- Part of a microscope's focus drive: the right coarse knob turns it, a friction brake holds it, and it carries the fixed pin of the fine reduction gears.
- Datum: outer end of the fixed journal that it turns on; distances inward, mm.
- Journal: 15.96 across. A retaining ring, 18.5 across, ends at 0.7 and holds a fixed steel washer, 20 across, whose running face is at 2.5. The journal's thicker thread begins at 8.
- Brake: a nylon washer, 20.2 inside and 34 outside, presses outward at 5.9 with 85 to 190 N. It needs centring.
- Gears start 0.1 outside the datum. Their pin, 3 across, stands 12.6 from the axis and enters 5.2.
- Knob: three posts with M2.5 studs, 5 long, on a 13.6 radius, at 60, 180 and 300 degrees from the pin.
- Room: 50 across.
- Torque: up to 2,000 N mm from the knob, 1,300 for the gears and 700 for the brake. Greased.
- 2,000 a year.

The disc rubs on nylon, on steel and on its journal, so it is brass. All its faces are round, and it is turned; the pin's hole is reamed and the studs' holes tapped.

The main disc is 46 mm across, which leaves 2 mm all round, and 5.9 mm thick, from the brake face to the gears. A 20 mm hub stands 1.8 mm out of the brake face and centres the nylon washer. It ends 0.3 mm before the journal's thread.

On the outer side, a recess 20.4 mm wide and 2.5 mm deep takes the fixed washer and the retaining ring. The ring ends 0.7 mm below the surface, so the gears run over it.

The pin is pressed into a 2.98 mm hole. Three M2.5 threads take the knob's posts, each with 2,000 / (3 x 13.6) = 49 N. These holes go right through, but pin and studs stop at least 0.7 mm short of the nylon. The fixed washer bears from the bore's chamfer, 16.6 mm across, to its own 20 mm rim; at 190 N that side sees about 190 / 98 = 1.9 MPa.

CAD program (CadQuery, mm):

```python
"""Gear disc. Z points outward; the journal's outer end, the brief's datum, is at KNOB_Z."""

from math import cos, pi, sin
import cadquery as cq

EDGE = 0.3
TIGHT = 0.02

WASHER_Z = 50.5
KNOB_Z = 58.5
BRAKE_WAVE = 1.6
BRAKE_T = 0.5
DISC_HUB = 20
RECESS_Z = 56
DISC_Z = WASHER_Z + BRAKE_WAVE + BRAKE_T
JOURNAL_D = 16
FINE_D = 3
FINE_M = 0.3
SMALL = 18
LARGE = 66
LAY_X = FINE_M * (SMALL + LARGE) / 2
KNOB_SCREWS = [(13.6 * cos(a), 13.6 * sin(a)) for a in (pi / 3, pi, -pi / 3)]


def outside_corner(edge):
    """True for all rims but the two inside corners, at the hub and at the recess floor."""
    near_hub = abs(edge.radius() - DISC_HUB / 2) < 0.5
    return not (near_hub and DISC_Z - 0.1 < edge.Center().z < RECESS_Z + 0.1)


result = (
    cq.Workplane("XZ")
    .polyline([
        (JOURNAL_D / 2, WASHER_Z + EDGE),
        (DISC_HUB / 2, WASHER_Z + EDGE),
        (DISC_HUB / 2, DISC_Z),
        (46 / 2, DISC_Z),
        (46 / 2, KNOB_Z),
        ((DISC_HUB + 0.4) / 2, KNOB_Z),
        ((DISC_HUB + 0.4) / 2, RECESS_Z),
        (JOURNAL_D / 2, RECESS_Z),
    ])
    .close()
    .revolve(360, (0, 0, 0), (0, 1, 0))
    .edges("%CIRCLE")
    .filter(outside_corner)
    .chamfer(EDGE)
    .faces(">Z")
    .workplane(origin=(0, 0, KNOB_Z))
    .pushPoints(KNOB_SCREWS)
    .hole(2.5)
    .faces(">Z")
    .workplane(origin=(0, 0, KNOB_Z))
    .pushPoints([(LAY_X, 0)])
    .hole(FINE_D - TIGHT)
)
```
